A framed cabinet door has one of these across its top and one across its bottom, between two uprights that stand 301 mm apart. The uprights are 40 wide and 15 thick, each with a groove 4.2 wide and 10 deep at mid-thickness facing the other, and a 4 mm panel fills the frame and enters each bar by 9.6. When someone leans 50 N on the wide-open door, its outer face bears on the cabinet's side wall 10 mm from the upright on the hinge side: about 330 N on each cross bar, which bends it with 8.3 N m. Yearly need is 40,000, for a damp room.

I use the uprights' own section, 40 x 15 in MDF with the same 4.2 x 10 groove for the panel, so one set of cutters makes all the door's bars. At the stop, 8.3 N m on this section gives about 5.6 MPa, which MDF carries. Plain MDF swells in a damp room, so the board is the moisture-resistant grade, the glue is a water-resistant D3, and paint seals the cut edges once the door is glued up.

Each end has a stub tenon that glues into the upright's groove. It is 4 thick in the 4.2 groove, which leaves room for glue, and 9.6 long, which leaves 0.4 at the bottom so that the shoulders close first. It is 30 wide, because the rail's own panel groove takes the other 10. It can't take the stop's bending alone, so the shoulders are glued too, which needs a test.

Both cheeks of a tenon are cut from one zero, or the door's faces would step at the joint. The rail is the same at both ends and on both faces, so one piece serves top and bottom, left and right.

The part in FreeCAD (millimetres):

```python
"""Door rail."""

import FreeCAD as App
import Part
from FreeCAD import Vector

WIDTH = 800
BOARD, EASE, OVERHANG = 15, 1, 1
INNER = WIDTH - 2 * (BOARD + OVERHANG)
PANEL = 4
PANEL_PLAY = 0.8
GAP = 2
FRAME = 40
DOOR_T = 15
TENON, FRAME_GROOVE = 10, 4.2
DOOR_W = (INNER - 3 * GAP) / 2
RAIL_L = DOOR_W - 2 * FRAME


def frame_section():
    """What stiles and rails share; the groove opens toward +x."""
    x, y, g = FRAME / 2, DOOR_T / 2, FRAME_GROOVE / 2
    points = [
        (-x, -y + EASE),
        (-x + EASE, -y),
        (x - EASE, -y),
        (x, -y + EASE),
        (x, -g),
        (x - TENON, -g),
        (x - TENON, g),
        (x, g),
        (x, y - EASE),
        (x - EASE, y),
        (-x + EASE, y),
        (-x, y - EASE),
    ]
    points.append(points[0])
    return Part.Face(Part.makePolygon([Vector(px, py, 0) for px, py in points]))


tenon_l = RAIL_L + 2 * TENON - PANEL_PLAY
tenons = Part.makeBox(
    tenon_l, PANEL, FRAME - TENON, Vector(-tenon_l / 2, -PANEL / 2, -FRAME / 2)
)

rail = frame_section().extrude(Vector(0, 0, RAIL_L))
rail.translate(Vector(0, 0, -RAIL_L / 2))
rail.rotate(Vector(0, 0, 0), Vector(0, 1, 0), -90)
rail = rail.fuse(tenons).removeSplitter()

result = rail
Part.show(result)
```
